All supply lines of a small assembly robot enter through one plate at the back of its cast base. Heights are from the robot's mounting face, widths from its middle.

- Flat seat from 13 to 127 mm high, 63 mm wide at its narrowest. Its window is 44 mm wide, from 20 to 119 mm high.
- M3 threads at ±26 mm, at heights of 22, 70 and 118 mm.
- Power socket: 30 mm barrel, 36 mm square flange, M3 at 28 mm pitch.
- Signal socket: 23 mm barrel, 28 mm square flange, M3 at 22 mm pitch.
- 26-way D-sub: flange 39.2 × 12.4 mm, opening 27 × 11.5 mm, screws 33.3 mm apart.
- Two M12 air unions with nuts 14 mm across flats.
- All flanges and nuts lie behind the plate and must pass the window.
- Plugged and unplugged by hand at every move; indoors.
- 1,000 a year.

The window settles the layout. The two square flanges need 36 + 28 = 64 mm side by side and the window is 44 mm wide, so everything is stacked. D-sub, power, signal and air nuts add up to 12.4 + 36 + 28 + 14 = 90.4 mm of the 99 mm height. Between neighbours, 1 to 1.8 mm is left, provided that the air nuts stand with a flat level.

From the top, the D-sub sits at 110 mm, the power socket at 84 mm, the signal socket at 51 mm and the two air unions at 29 mm, 20 mm apart. That leaves 3.8 mm between the corners of their nuts. A nut is 16.2 mm across corners, so a corner pointing up would reach 37.1 mm, and the signal socket's flange begins at 37 mm. The unions therefore go in before that socket: each nut is held with a flat level while the union is turned from the front.

The plate is 62 × 110 mm, inside the seat at its narrowest. It is 2 mm steel, laser cut in one pass with every opening, since nothing on it needs a bend or a thread. Barrel and union holes have 0.3 mm of play, and the M3 holes are 3.4 mm, or 3.2 mm at the D-sub. Zinc plating protects it indoors.

CAD program (FreeCAD, mm):

```python
"""Connector plate, lying flat: x is the width from the middle, y the height from the mounting face, z = 0 the side toward the base."""

import FreeCAD as App
import Part
from FreeCAD import Vector

CLEAR = {2: 2.4, 3: 3.4, 4: 4.5, 5: 5.5, 6: 6.6, 8: 9}
PLATE_T = 2


def oblong(x0, x1, y0, y1, r):
    corners = [(x1 - r, y0 + r, 270), (x1 - r, y1 - r, 0), (x0 + r, y1 - r, 90), (x0 + r, y0 + r, 180)]
    arcs = [Part.makeCircle(r, Vector(x, y, 0), Vector(0, 0, 1), a, a + 90) for x, y, a in corners]
    edges = []
    for arc, following in zip(arcs, arcs[1:] + arcs[:1]):
        edges.append(arc)
        edges.append(Part.makeLine(arc.valueAt(arc.LastParameter), following.valueAt(following.FirstParameter)))
    return Part.Face(Part.Wire(edges))


REAR_PLATE = oblong(-31, 31, 15, 125, 3)
REAR_SCREWS = [(y, z) for y in (-26, 26) for z in (22, 70, 118)]
AIR_INLETS, SIGNAL_SOCKET, POWER_SOCKET, BASE_USER_SOCKET = [(-10, 29), (10, 29)], (0, 51), (0, 84), (0, 110)
POWER_SHELL = (30, 36, 28)
SIGNAL_SHELL = (23, 28, 22)
PANEL_PLAY = 0.3
BULKHEAD_HOLE, DSUB_HOLE, DSUB_PITCH, DSUB_SCREW_HOLE = 12 + PANEL_PLAY, (27, 11.5), 33.3, 3.2  # M12, D-sub shell A


def holes(points, diameter, z0, z1):
    return [Part.makeCylinder(diameter / 2, z1 - z0, Vector(x, y, z0)) for x, y in points]


def flat_plate(face, thickness, *patterns):
    """A plate on z = 0 with (points, diameter) patterns of holes."""
    cutters = []
    for points, diameter in patterns:
        cutters += holes(points, diameter, 0, thickness)
    return face.extrude(Vector(0, 0, thickness)).cut(cutters)


def dsub_holes(at):
    return [(at[0] + side * DSUB_PITCH / 2, at[1]) for side in (1, -1)]


def dsub_window(at):
    return oblong(at[0] - DSUB_HOLE[0] / 2, at[0] + DSUB_HOLE[0] / 2, at[1] - DSUB_HOLE[1] / 2, at[1] + DSUB_HOLE[1] / 2, 2)


def flange_holes(shell, at=(0, 0)):
    return [(at[0] + x * shell[2] / 2, at[1] + y * shell[2] / 2) for x in (1, -1) for y in (1, -1)]


SOCKET_SCREWS = flange_holes(POWER_SHELL, POWER_SOCKET) + flange_holes(SIGNAL_SHELL, SIGNAL_SOCKET)

plate = flat_plate(REAR_PLATE, PLATE_T, (REAR_SCREWS + SOCKET_SCREWS, CLEAR[3]), (AIR_INLETS, BULKHEAD_HOLE), ([POWER_SOCKET], POWER_SHELL[0] + PANEL_PLAY),
                   ([SIGNAL_SOCKET], SIGNAL_SHELL[0] + PANEL_PLAY), (dsub_holes(BASE_USER_SOCKET), DSUB_SCREW_HOLE))
plate = plate.cut(dsub_window(BASE_USER_SOCKET).extrude(Vector(0, 0, PLATE_T)))

result = plate
Part.show(result)
```
